Grippers bolt to this last piece of a robot arm. z = 0 is its joint with the ring below, 72 mm across.

- Tool face at z = 23.5 mm, to ISO 9409-1-50-4-M6, with a 63 mm pilot and a 31.5 mm recess.
- Ring: 52 mm bore, at least 2 mm deep. Five M3 screws on a 60 mm circle, at 36° and every 72°, reach 6.3 mm in; a 3 mm dowel sits 30 mm from the axis at 72°. An O-ring in the ring's rim, 67 mm inside and 1.2 mm thick, seals against this piece's underside.
- A circuit board, 51 mm across and 1 mm thick, hangs inside the ring with its upper side at z = −2 mm. It has three M2.5 screws on a 44 mm circle at 72°, 180° and 306°; one of them is this piece's electrical bond to the board. Its plugs and leads need a space 35 mm across and 15 mm high.
- An M8 × 0.5 socket looks out sideways at 0°, z = 9 mm; its wrench is 13 mm across.
- 6 kg payload, 36 N m peak. IP54.
- Quantity: 1,500 a year.

The standard fixes the tool face and the ring fixes the other end; what is left is to find room for the leads between the two. I hollow the piece from below to 39 mm across and 17.5 mm deep. That leaves a 2 mm floor under the tool recess and 2.5 mm of metal between the room and the M6 threads. The load passes through the thick ring outside the room.

Everything but the holes is round, so it is turned from 6061 bar, and the hole pattern and socket thread are milled. Fits such as the H7 recess need cutting in any case. The edges are tumbled, since people handle this end, and the piece is anodised with the threads for the board's screws masked, as the film would insulate the bond.

The pilot is 6 mm high, and below it the body goes out to 72 mm. A 2 mm spigot centres the piece in the ring and carries the board's screws on its end. A flat 14 mm across at the side gives the socket a sealing face and clears its wrench.

The model, in CadQuery:

```python
"""Tool flange. z = 0 here is the ring's underside, 13 mm below the joint that the brief counts from."""

from math import cos, radians, sin, tan
import cadquery as cq

TOOL_REACH = 92
PITCH = {2: 0.4, 2.5: 0.45, 3: 0.5, 4: 0.7, 5: 0.8, 6: 1}  # ISO 261
DRILL_POINT = 118
LEAD_IN = 0.4
DOWEL_SEAT = 2.98
DOWEL_L = 6
DOWEL_OUT = 2.5
SPIGOT_H = 2
SPIGOT_PLAY = 0.08

WRIST_D = 72
WRIST_CENTRE = 55.5  # height of the port's axis
WRIST_SPIGOT = 52
TOOL_L = TOOL_REACH - WRIST_CENTRE
TOOL_SPLIT = 13
ISO_PILOT, ISO_RECESS, ISO_DEPTH, ISO_PCD, ISO_THREAD, ISO_PIN = 63, 31.5, 6, 50, 6, 6  # ISO 9409-1-50-4-M6
TOOL_ROOM_D, TOOL_FLOOR = 39, 2
TOOL_SCREWS = (3, 5, 60)  # thread, count, circle
TOOL_BOARD_SCREW, TOOL_BOARD_PCD, TOOL_BOARD_ANGLES = 2.5, 44, (72, 180, 306)  # between the lamps on the circuit board
TOOL_DOWEL_AT = (30, 72)  # radius, angle
SOCKET_Z, SOCKET_FACE, SOCKET_THREAD, SOCKET_PITCH, SOCKET_L = 22, 34, 8, 0.5, 6  # M8 socket, IEC 61076-2-104
SOCKET_FACE_D = 14  # takes a 9 mm socket wrench, 13 across


def polar(r, angle):
    return r * cos(radians(angle)), r * sin(radians(angle))


def circle_of(count, pcd, start=0.5):
    """A hole circle whose first hole lies that part of a pitch from the x axis."""
    return [polar(pcd / 2, 360 * (k + start) / count) for k in range(count)]


def tool_board_points():
    return [polar(TOOL_BOARD_PCD / 2, angle) for angle in TOOL_BOARD_ANGLES]


def point_length(d):
    return d / 2 / tan(radians(DRILL_POINT / 2))


def round_piece(points):
    """Revolves a half section of points (r, z) about z."""
    return cq.Workplane("XZ").polyline(points).close().revolve(360, (0, 0), (0, 1))


def blind_hole(d, depth):
    """A drilled hole from z = 0 down, with the drill's point."""
    return round_piece([(0, 0), (d / 2, 0), (d / 2, -depth), (0, -depth - point_length(d))])


def tapped_hole(d, depth):
    """A thread from z = 0 down, drilled two pitches deeper."""
    pitch = PITCH[d]
    core, drilled = d - pitch, depth + 2 * pitch
    return round_piece([(0, 0), (d / 2, 0), (d / 2, -depth), (core / 2, -depth), (core / 2, -drilled), (0, -drilled - point_length(core))])


def holes_at(hole, points, z, from_below=False):
    """Copies of a hole at points of the face at height z."""
    if from_below:
        hole = hole.rotate((0, 0, 0), (1, 0, 0), 180)
    shape = hole.val()
    return cq.Workplane("XY", origin=(0, 0, z)).pushPoints(points).eachpoint(lambda loc: shape.moved(loc), True)


def tool_flange_body():
    r, spigot, room, step = WRIST_D / 2, (WRIST_SPIGOT - SPIGOT_PLAY) / 2, TOOL_ROOM_D / 2, TOOL_L - ISO_DEPTH
    pilot, recess, foot = ISO_PILOT / 2, ISO_RECESS / 2, TOOL_SPLIT - SPIGOT_H
    return (
        cq.Workplane("XZ")
        .moveTo(0, step - TOOL_FLOOR)
        .lineTo(room, step - TOOL_FLOOR)
        .lineTo(room, foot)
        .lineTo(spigot - LEAD_IN, foot)
        .lineTo(spigot, foot + LEAD_IN)
        .lineTo(spigot, TOOL_SPLIT)
        .lineTo(r - 0.2, TOOL_SPLIT)
        .lineTo(r, TOOL_SPLIT + 0.2)
        .lineTo(r, step - 1.5)
        .tangentArcPoint((r - 1.5, step), relative=False)
        .lineTo(pilot, step)
        .lineTo(pilot, TOOL_L - 0.6)
        .lineTo(pilot - 0.6, TOOL_L)
        .lineTo(recess + LEAD_IN, TOOL_L)
        .lineTo(recess, TOOL_L - LEAD_IN)
        .lineTo(recess, step)
        .lineTo(0, step)
        .close()
        .revolve(360, (0, 0), (0, 1))
    )


def make_tool_flange():
    socket = cq.Workplane("YZ", origin=(SOCKET_FACE, 0, SOCKET_Z))
    return (
        tool_flange_body()
        .cut(holes_at(tapped_hole(ISO_THREAD, 9), circle_of(4, ISO_PCD), TOOL_L))
        .cut(holes_at(blind_hole(ISO_PIN, ISO_DEPTH), [(ISO_PCD / 2, 0)], TOOL_L))
        .cut(holes_at(tapped_hole(TOOL_SCREWS[0], 2.5 * TOOL_SCREWS[0]), circle_of(*TOOL_SCREWS[1:]), TOOL_SPLIT, from_below=True))
        .cut(holes_at(tapped_hole(TOOL_BOARD_SCREW, 2.5 * TOOL_BOARD_SCREW), tool_board_points(), TOOL_SPLIT - SPIGOT_H, from_below=True))
        .cut(holes_at(blind_hole(DOWEL_SEAT, DOWEL_L - DOWEL_OUT + 1), [polar(*TOOL_DOWEL_AT)], TOOL_SPLIT, from_below=True))
        .cut(socket.circle(SOCKET_FACE_D / 2).extrude(4))
        .cut(socket.circle(SOCKET_THREAD / 2).extrude(-(SOCKET_L + 1.5)))
        .cut(socket.circle((SOCKET_THREAD - SOCKET_PITCH) / 2).extrude(-18))
    )


result = make_tool_flange()
```
